The head of a soldering robot travels along a fixed bridge between two posts 670 mm apart. Design the bridge. Depths are from its front, heights from its mid-height, in mm.

Each post has M5 screws at ±43, depths 40 and 81, and 4 mm dowels at ±32.5, depth 30. Two 15 mm guide rails, 640 long, their middle 12 right of centre, lie at ±29.5 on seats 26 deep, with M3 screws every 40. The carriage's wings, up to 45.5 above and below the middle, come out at the front.

At mid-height, a NEMA 23 motor, 56.4 square and 56 long, sits behind the rails 305 right of centre, its shaft forward. The belt's idler is held by M4 screws 292 and 281 left of centre. The belt pulls each with 240 N.

The head, 90 N, hangs in front. Cables run inside and leave at the top into a chain, whose foot has M4 screws 276 left of centre, depths 51 and 73. One 5 mm lead leaves at the bottom, 316 left, depth 55. The carriage's home sensor has M3 screws 317 left, 18 and 38 above mid-height; its lead goes inside too. Flux fumes; 300 a year.

Rails want an open front, while a load that hangs forward wants a closed tube. The section has both: a channel in front and a box behind, 102 x 95 mm over all. It is extruded in 6063-T6, sawn to 670 mm, milled and anodised.

The box resists the twist and houses motor and cables. It is 58 mm deep inside for the 56 mm motor, which goes in through an opening of 64 x 63 mm in the back wall. Bending hardly matters: with I = 3.2 x 10⁶ mm⁴, 90 x 670³ / (48 x 69,000 x 3.2 x 10⁶) = 0.003 mm.

The 6 mm wall between channel and box carries rails, motor and idler. Pads add 2 mm under the rails, which makes 8 mm for the M3 threads. A 1.5 mm shoulder sets the lower rail straight.

The flanges clear the wings by 1 mm. Four M5 screw ports are built in.

The part in CadQuery (millimetres):

```python
"""Beam. x runs down from mid-height, y to the right from the centre, z forward from the channel's floor, which lies 28 behind the front."""

import math
import cadquery as cq

PITCH = {2: 0.4, 3: 0.5, 4: 0.7, 5: 0.8, 6: 1, 8: 1.25}
RAILS = {12: (8, 25), 15: (10, 40)}  # mini rail: height, hole pitch
NEMA23_HOLES = 47.14
NEMA23_SPIGOT = 38.1
SENSOR_HOLES = 20
PRESS = 0.02
DOWEL_D = 4
DOWEL_L = 16
RAIL_SHOULDER = (2, 1.5)  # width and height of the edge that the master rail is pushed against
BASE_HALF = 335
FORK_FOOT = 3.5
FORK_SLOTS = (19, 30)
Y_RAIL_X = 28
LEAD_BUSH = (7, 5)
UPRIGHT_D = 95
UPRIGHT_FRONT = 450
BEAM_H, BEAM_FLANGE, BEAM_FRONT, BEAM_WALL, BEAM_BACK_WALL, BEAM_PAD = 102, 4.5, 28, 6, 3, 2
BEAM_BACK = BEAM_FRONT - UPRIGHT_D
BEAM_PORT_X, BEAM_PORT_Z = 43, (-12, -53)
X_RAIL_X = 29.5
X_RAIL_Y = 12
X_RAIL_L = 640
X_IDLER = -311
X_MOTOR = 305
X_SENSOR = -317
MOTOR_NOTCH, X_LEAD_HOLE = (64, 63), (7, -9)
WINDOW_R = 6
SMALL_GROMMET_HOLE = 10
LEAD_AT = (-316, 505)
CHAIN_Y = 512
CHAIN_START = -284
CHAIN_TIE = 70.5
CHAIN_WINDOW = (16, 48)
CHAIN_WINDOW_W = 26
CHAIN_TIE_SPAN = 14


def grid(us, vs):
    return [(u, v) for u in us for v in vs]


def pair(half, middle=0):
    return (middle - half, middle + half)


def corners(width, height, middle=(0, 0)):
    return grid(pair(width / 2, middle[0]), pair(height / 2, middle[1]))


def row(count, pitch, middle=0):
    return [middle + (k - (count - 1) / 2) * pitch for k in range(count)]


X_SEATS = [pair(14, -X_RAIL_X), (X_RAIL_X - 14, X_RAIL_X + 7.5)]  # beds of two mini rails 15
X_RAIL_SCREWS = grid(pair(X_RAIL_X), row(math.ceil(X_RAIL_L / RAILS[15][1]), RAILS[15][1], X_RAIL_Y))
BEAM_PORTS = grid(pair(BEAM_PORT_X), BEAM_PORT_Z)
BEAM_DOWELS = grid(pair(X_RAIL_X + 3), [(BEAM_PAD - BEAM_WALL) / 2])
MOTOR_HATCH_SCREWS = corners(76, 50, (0, BASE_HALF - 35))
BEAM_FACE_Y = UPRIGHT_FRONT + BEAM_FRONT
CHAIN_Z = BEAM_FACE_Y - CHAIN_Y
LEAD_Z = BEAM_FACE_Y - LEAD_AT[1]


def bar(xs, zs):
    """A rectangular bar over the whole length of the beam, between two values each way."""
    return (
        cq.Workplane("XZ", origin=(sum(xs) / 2, 0, sum(zs) / 2))
        .rect(abs(xs[1] - xs[0]), abs(zs[1] - zs[0]))
        .extrude(BASE_HALF, both=True)
    )


def drill(body, plane, points, d, depth):
    """Holes from a workplane, along its normal if the depth is positive."""
    return body.cut(plane.pushPoints(points).circle(d / 2).extrude(depth))


inner = BEAM_H / 2 - BEAM_FLANGE

# Extrusion
part = (
    bar(pair(BEAM_H / 2), (BEAM_BACK, BEAM_FRONT))
    .edges("|Y")
    .fillet(1)
    .cut(bar(pair(inner), (0, BEAM_FRONT)))
    .cut(bar(pair(inner), (BEAM_BACK + BEAM_BACK_WALL, -BEAM_WALL)).edges("|Y").edges("<Z").fillet(1))
)
for seat in X_SEATS:
    part = part.union(bar(seat, (0, BEAM_PAD)))
part = part.union(bar((X_SEATS[1][1], X_SEATS[1][1] + RAIL_SHOULDER[0]), (0, BEAM_PAD + RAIL_SHOULDER[1])))

# Bosses of the extrusion, with bores at the tap's core size
for x, z in BEAM_PORTS:
    wall = math.copysign(inner, x)
    boss = (
        cq.Workplane("XZ")
        .moveTo(wall, z - 5)
        .lineTo(x, z - 5)
        .threePointArc((x - math.copysign(5, x), z), (x, z + 5))
        .lineTo(wall, z + 5)
        .close()
        .extrude(BASE_HALF, both=True)
    )
    part = part.union(boss)
for x in pair(BEAM_PORT_X):
    part = part.union(bar(pair(5, x), (BEAM_PORT_Z[0], -BEAM_WALL)))
part = part.cut(
    cq.Workplane("XZ").pushPoints(BEAM_PORTS).circle((5 - PITCH[5]) / 2).extrude(BASE_HALF, both=True)
)

rounded = grid(pair(inner), (BEAM_PORT_Z[0] - 5, *pair(5, BEAM_PORT_Z[1]))) + grid(pair(BEAM_PORT_X - 5), [-BEAM_WALL])
part = (
    part.edges("|Y")
    .filter(lambda e: any(math.hypot(e.Center().x - x, e.Center().z - z) < 0.01 for x, z in rounded))
    .fillet(1)
)

# the motor goes in here
part = part.cut(
    cq.Workplane("XY", origin=(0, BASE_HALF, BEAM_BACK))
    .rect(MOTOR_NOTCH[0], 2 * MOTOR_NOTCH[1])
    .extrude(BEAM_BACK_WALL)
    .edges("|Z")
    .fillet(4)
)

# cables into the chain
part = part.cut(
    cq.Workplane("YZ", origin=(-BEAM_H / 2, CHAIN_START + sum(CHAIN_WINDOW) / 2, CHAIN_Z))
    .rect(CHAIN_WINDOW[1] - CHAIN_WINDOW[0], CHAIN_WINDOW_W)
    .extrude(BEAM_FLANGE)
    .edges("|X")
    .fillet(WINDOW_R)
)

front = cq.Workplane("XY", origin=(0, 0, BEAM_PAD))
through = -(BEAM_PAD + BEAM_WALL)
part = drill(part, front, [(0, X_MOTOR)], NEMA23_SPIGOT + 0.1, through)  # NEMA 23 mount
part = drill(
    part,
    front,
    corners(NEMA23_HOLES, NEMA23_HOLES, (0, X_MOTOR)) + [(0, X_IDLER + y) for y in FORK_SLOTS],
    4,
    through,
)
part = drill(part, front, X_RAIL_SCREWS, 3, through)
part = drill(part, front, grid(pair(SENSOR_HOLES / 2, -Y_RAIL_X), [X_SENSOR]), 3, through)
part = drill(
    part, front, [(X_LEAD_HOLE[0] - Y_RAIL_X, X_SENSOR + X_LEAD_HOLE[1])], LEAD_BUSH[0], through
)  # the sensor's lead

chain_side = cq.Workplane("YZ", origin=(-BEAM_H / 2, 0, 0))
part = drill(part, chain_side, grid([CHAIN_START + CHAIN_TIE], pair(CHAIN_TIE_SPAN / 2, CHAIN_Z)), 5, BEAM_FLANGE)
part = drill(part, chain_side, grid([CHAIN_START + 8], pair(11, CHAIN_Z)), 4, BEAM_FLANGE)

back = cq.Workplane("XY", origin=(0, 0, BEAM_BACK))
part = drill(part, back, MOTOR_HATCH_SCREWS, 3, BEAM_BACK_WALL)

for end in (-1, 1):
    joint = cq.Workplane("XZ", origin=(0, end * BASE_HALF, 0))
    part = drill(part, joint, BEAM_PORTS, 5, end * 18)
    # Blind holes under the joint face, reamed tight for half of a dowel
    part = drill(part, joint, BEAM_DOWELS, DOWEL_D - PRESS, end * (DOWEL_L / 2 + 3))

lead_side = cq.Workplane("YZ", origin=(BEAM_H / 2, 0, 0))
part = drill(part, lead_side, [(LEAD_AT[0], LEAD_Z)], SMALL_GROMMET_HOLE, -BEAM_FLANGE)

result = part
```
